The top of a treatment cart is closed by two covers that meet round the foot of a robot arm. This job is the front one, 300 a year.

Datum: z = 0 is the flat top, x = 0 the joint with the rear cover, x forward. The arm's neck is 115 mm across and leans 30° forward; its axis crosses z = 71 at x = 26. A 150 mm flange surrounds that axis from 18 to 42 mm below the crossing, so the cover must rise over it. The cart's walls stand at x 137 and y ±233. Beyond y ±78 the front wall falls back by 8°, with a 696 mm round between, and the corners are rounded to 86 mm.

Four supports bear on the underside at (90, ±170) and (14, ±193); they stand on a plate at z = −28.

Foam seals fill the gaps and want squeezing by a third: 9.2 mm thick round the neck, 4.4 at the walls, 3 in the joint. Spilt gel and disinfectant are normal. A hand may push with 220 N.

The cover must climb from a flat rim to a seat tilted by 30°, which is a double curve that folding can't give. At 300 a year I vacuum form it from 3 mm flame-retardant ABS, coloured through so that scratches don't show, and trim it on a router. The mound comes out thinner than the 3 mm drawn: across its side 112 mm of sheet stretch to 144, which leaves about 2.3 mm on average and less in places. The 220 N must be tried there on the first cover.

The mound rises in smooth sections over the 150 mm flange, and its upper edge is rounded to 6 mm. The slope lets it leave the mould, and the curve stiffens the sheet under a hand.

The seals set the edges. The opening is 128 mm, which leaves 6.5 mm round the neck and squeezes the foam by 29%, near the third that it wants. I set it 0.7 mm up the slope from the centre of the mound's top section, which puts it on the arm's axis. Left on that centre, it would leave 7.2 mm in front, where the foam would be squeezed by only 22%. The rear cover holds the rest of the opening, so I ask its designer to move it by the same 0.7 mm, up the slope. The rim stops 3 mm short of the walls, and the joint edge 1 mm short of the middle, so that two covers leave 2 mm. The flat area stays plain where the four supports are bonded on.

CAD program (CadQuery, mm):

```python
"""Front deck. The front (1) or rear (-1) half; they close round the arm's foot. The brief's datum lies at x = 150, z = 900 here."""

from math import acos, cos, pi, radians, sin, tan
import cadquery as cq

SKIRT_Z, DECK_Z = 136, 900
FRONT_X, REAR_X, HALF_WIDTH = 318, -299, 258  # at the skirt
FRONT_LEAN, SIDE_LEAN = 2, 1.6
BOW_Y, BOW_ANGLE, BOW_R, FRONT_R = 80, 8, 700, 90
SHELL_T = 4
DECK_T, DECK_SEAM_X, DECK_SEAM, DECK_RIM_GAP, DECK_HOLE, MOUND_ROUND = 3, 150, 2, 3, 128, 6
MOUND = ((150, 899, 0, 134, 385, 192), (150, 902, 0, 123, 312, 158), (152, 909, 2, 114, 244, 133), (158, 922, 7, 105, 175, 110),  # centre x and z, tilt, reach to the front, rear and side
         (165, 941, 15, 95, 124, 96), (171, 957, 24, 89, 97, 88), (177, 971, 30, 79, 80, 80))


def heading(azimuth, rise=0):
    return cq.Vector(cos(radians(azimuth)) * cos(radians(rise)), sin(radians(azimuth)) * cos(radians(rise)), sin(radians(rise)))


def hull(inset=0):
    """The cabinet as one solid, leaning in at the front and sides, its front slightly bowed."""
    walls = [((FRONT_X, 0), 0, FRONT_LEAN)]
    for s in (-1, 1):
        walls += [((FRONT_X, s * BOW_Y), s * BOW_ANGLE, FRONT_LEAN), ((0, s * HALF_WIDTH), s * 90, SIDE_LEAN)]
    body = (
        cq.Workplane("XY", origin=(REAR_X, 0, SKIRT_Z))
        .box(500 - REAR_X, 1000, DECK_Z - SKIRT_Z, centered=(False, True, False))
    )
    for at, azimuth, lean in walls:
        out = heading(azimuth, lean)
        plane = cq.Plane(origin=cq.Vector(*at, SKIRT_Z) - out * inset, normal=out)
        body = body.cut(cq.Workplane(plane).rect(3000, 3000).extrude(1000))
    for y, r in ((BOW_Y, BOW_R), (HALF_WIDTH, FRONT_R)):
        right, left = (
            cq.selectors.NearestToPointSelector((FRONT_X, s * y, (SKIRT_Z + DECK_Z) / 2)) for s in (-1, 1)
        )
        body = body.edges(right + left).fillet(r - inset)
    return body


def plan(z, inset):
    """The cabinet's outline at a height, laid on z = 0."""
    level = cq.Face.makePlane(2000, 2000, cq.Vector(0, 0, z), cq.Vector(0, 0, 1))
    return hull(inset).val().intersect(level).Faces()[0].translate(cq.Vector(0, 0, -z))


def mound_plane(row):
    return cq.Plane(cq.Location((row[0], 0, row[1]), (0, row[2], 0)))


def mound(wall=0):
    """The hill under the arm, lofted from the deck up to the tilted seat; with a wall, the room under it."""
    def edge(row, way):
        return mound_plane(row).toWorldCoords(((row[3], 0, 0), (-row[4], 0, 0), (0, row[5], 0))[way])

    rows, sections = list(MOUND), []
    for _ in range(2):  # rounds the corners between the rows
        cut = [tuple(u + (v - u) * t for u, v in zip(a, b)) for a, b in zip(rows, rows[1:]) for t in (0.25, 0.75)]
        rows = [rows[0], *cut[1:-1], rows[-1]]
    for k, row in enumerate(rows):
        plane, reach = mound_plane(row), []
        for way in range(3):
            slope = (edge(rows[min(k + 1, len(rows) - 1)], way) - edge(rows[max(k - 1, 0)], way)).normalized()
            inward = (plane.origin - edge(row, way)).normalized()
            reach.append(row[3 + way] - wall * tan(acos(slope.dot(inward)) / 2))
        front, rear, side = reach
        points = [
            cq.Vector((front if cos(a) > 0 else rear) * cos(a), side * sin(a), 0)
            for a in (2 * pi * i / 20 for i in range(20))
        ]
        outline = cq.Edge.makeSpline(points, periodic=True, parameters=list(range(21)))
        sections.append(cq.Wire.assembleEdges([outline]).moved(plane.location * cq.Location((0, 0, -wall))))
    hill = cq.Workplane(obj=cq.Solid.makeLoft(sections))
    return hill.faces(">Z").edges().fillet(MOUND_ROUND - wall)


def deck_plan():
    return plan(DECK_Z - 0.01, SHELL_T + DECK_RIM_GAP)


def whole_deck():
    plate = cq.Solid.extrudeLinear(deck_plan().translate(cq.Vector(0, 0, DECK_Z)), cq.Vector(0, 0, -DECK_T))
    seat = mound_plane(MOUND[-1]).location * cq.Location((-0.7, 0, 1))  # moved up the slope, onto the arm's axis
    return (
        cq.Workplane(obj=plate)
        .union(mound())
        .cut(mound(DECK_T))
        .cut(cq.Workplane(cq.Plane(seat)).circle(DECK_HOLE / 2).extrude(-8))
    )


front = cq.Workplane("YZ", origin=(DECK_SEAM_X + DECK_SEAM / 2, 0, DECK_Z)).rect(1000, 1000).extrude(500)

result = whole_deck().intersect(front)
```
